The pin that couples trolleys to a tow tug is dropped in and lifted out by a gloved hand, many times a day.

Datum is the top face of the upper hitch jaw. Both jaws are 12.7 mm thick with 54 mm between them, so the lower one ends 79.4 mm below the datum. Their holes are 25.5 mm. The drawbar eye between them is 40 mm thick with a 26 mm bore, and pulls sideways with 1,765 N. The pin must not fall through. A bought locking pin, 6 mm thick and 34 mm long under its head, goes through it crosswise below the lower jaw.

Expect wet floors and rough handling. 60 needed a year.

The jaws and the eye settle the diameter: 25 mm, with 0.5 mm of play in the jaws. Strength is no issue. With the pull at mid-span, 1,765 N × 66.7 mm / 4 = 29 N m bends the pin with 19 MPa. C45 is chosen for wear; it is turned from bar and zinc plated.

The head is 44 mm tall. Its lower collar, 40 mm across and 8 mm thick, rests on the jaw. Above it a 20 mm neck, 26 mm long, and a second 40 mm collar give gloved fingers something to pull on.

Below the datum the pin is 115 mm long. The 6.2 mm cross hole lies at 95 mm, so its edge is 12.5 mm under the lower jaw and easy to find. The last 12 mm taper to 15 mm, which guides the pin through eye and jaw when they are not quite in line.

CAD program (OpenSCAD, mm):

```openscad
// Tow pin.

$fn = 96;

eps = 0.1;

TOW_PIN_D = 25;
TOW_PIN_L = 115;
TOW_KNOB_D = 40;
TOW_KNOB_H = 44;
LINCH_PIN = [0, 0, -95];

// Radius and height from the knob's top to the tip.
module tow_pin_profile() {
    knob = TOW_KNOB_D / 2;
    pin = TOW_PIN_D / 2;
    polygon([
        [0, TOW_KNOB_H],
        [knob - 3, TOW_KNOB_H],
        [knob, TOW_KNOB_H - 3],
        [knob, 34],
        [10, 34],
        [10, 8],
        [knob, 8],
        [knob, 0],
        [pin, 0],
        [pin, 12 - TOW_PIN_L],
        [pin - 5, -TOW_PIN_L],
        [0, -TOW_PIN_L]
    ]);
}

difference() {
    rotate_extrude() tow_pin_profile();
    translate(LINCH_PIN)
        rotate([0, 90, 0])
            cylinder(d = 6.2, h = TOW_PIN_D + 2 * eps, center = true);
}
```
